Where a motor's power cable comes out, a rubber ring has to be squeezed round it to keep drips out and hold the cable. This part does the squeezing.
- It screws onto a plastic stub with an M11 × 1 outside thread, which reaches 5.4 mm down from the stub's top. The stub's base begins 7 mm below the top.
- The rubber ring stands on the stub's top: 9.8 mm outside, 4.9 mm long when free. It should end up 0.8 mm shorter.
- The cable is 7.3 mm thick and leaves straight up.
- Tightened once by hand with an ordinary spanner, and loosened for service.
- Indoors, up to about 90 °C at the housing.
- 20,000 pieces a year.

A cap with a hexagon below and a round dome above does this in one piece, 10.6 mm high. I mould it in PA6, which is tough enough for a thin threaded wall. The M11 × 1 thread is tapped afterwards, so the mould needs no unscrewing core.

Heights follow from the rubber. Squeezed, it is 4.1 mm long, so the 1.5 mm thick top sits that far above the stub. The nut then overlaps the stub by 5 mm and stays 2 mm clear of its base. The thread is 6 mm deep; the stub's thread leaves 0.4 mm to tighten.

Above the thread the inside narrows from about 9.9 to 9.8 mm, so the rubber is pressed mostly inward, onto the cable. The top hole is 7.5 mm, 0.1 mm clear all round. The hexagon is 14 mm across flats and 5 mm high, with 1.5 mm of wall over the thread. The dome's edge is rounded by 2.8 mm.

CAD program (CadQuery, mm):

```python
"""Gland nut. z = 0 is its open lower face, +z points up along the cable. Once tightened, the stub's top is at z = 5."""

import math

import cadquery as cq

MOULD_DRAFT = 1  # plastics
GLAND_M = 11
GLAND_PITCH = 1
GLAND_BORE = 7.5
NUT_AF = 14
NUT_HEX_H = 5
NUT_H = 10.6
NUT_DOME_R = 2.8
NUT_TOP_T = 1.5
NUT_THREAD_L = 6


def section(corners):
    """Revolve a half section about z. A corner is (diameter, z)."""
    return (
        cq.Workplane("XZ")
        .polyline([(d / 2, z) for d, z in corners])
        .close()
        .revolve(360, (0, 0), (0, 1))
    )


def bore(d, depth):
    """A plain round cutter from z = 0 up."""
    return cq.Workplane("XY").circle(d / 2).extrude(depth)


NUT_CORE_D = GLAND_M - GLAND_PITCH


def nut_blank():
    body = (
        cq.Workplane(cq.Plane(origin=(0, 0, 0), xDir=(0, 1, 0), normal=(0, 0, 1)))
        .polygon(6, NUT_AF / math.cos(math.pi / 6))
        .extrude(NUT_HEX_H, taper=MOULD_DRAFT / 2)
    )
    dome = (
        section([(0, NUT_HEX_H), (NUT_AF - 0.2, NUT_HEX_H), (NUT_AF - 0.4, NUT_H), (0, NUT_H)])
        .faces(">Z")
        .edges()
        .fillet(NUT_DOME_R)
    )
    core = (
        section([(0, 0), (NUT_CORE_D, 0), (NUT_CORE_D - 0.2, NUT_H - NUT_TOP_T), (0, NUT_H - NUT_TOP_T)])
        .faces(">Z")
        .edges()
        .fillet(0.5)
    )
    return body.union(dome).cut(core).cut(bore(GLAND_BORE, NUT_H))


nut = nut_blank().cut(bore(GLAND_M, NUT_THREAD_L))

result = nut
```
